Design the cover for a service window in the side of a sheet-steel machine cabinet. The window is 160 wide and 290 high with corners of radius 15, and a motor is taken out through it. The 1.5 mm cabinet wall has four M5 threads round it, at ±92 and ±157 from the window's centre. The cover carries no load but must keep carton dust and fingers out, and depot staff take it off with one hand key. The yearly need is 100.

A flat plate is enough, because the wall round the window is flat. I cut it by laser from 1.5 mm DC01, the same gauge as the wall, and paint it. At 204 × 334 it laps the window by 22 all round. That puts each screw 12 outside the window's edge and 10 inside the cover's edge, so a button head lies wholly on the plate.

The four holes are 5.5, clearance for M5. The corners have a radius of 8, and the outer rim is chamfered 0.3 on the outside, where hands take hold of it. A bent rim would stiffen the plate, but four screws already hold it against the wall.

CAD program (CadQuery, mm):

```python
"""Motor cover."""

import cadquery as cq

SHEET = 1.5
MOTOR_WINDOW = (160, 290)
MOTOR_COVER_LAP = 22
CLEAR = {3: 3.4, 4: 4.5, 5: 5.5, 6: 6.6, 8: 9, 10: 11, 12: 13.5, 16: 17.5}
SHEET_EDGE = 0.3


def corners(length, width, centre=(0, 0)):
    return [(centre[0] + a * length / 2, centre[1] + b * width / 2) for a in (-1, 1) for b in (-1, 1)]


MOTOR_COVER_SCREWS = corners(*[side + MOTOR_COVER_LAP + 2 for side in MOTOR_WINDOW])

cover = (
    cq.Workplane("XY")
    .rect(*[side + 2 * MOTOR_COVER_LAP for side in MOTOR_WINDOW])
    .extrude(SHEET)
    .edges("|Z")
    .fillet(8)
    .faces(">Z")
    .edges()
    .chamfer(SHEET_EDGE)
    .faces(">Z")
    .workplane(origin=(0, 0, SHEET))
    .pushPoints(MOTOR_COVER_SCREWS)
    .hole(CLEAR[5])
)

result = cover
```
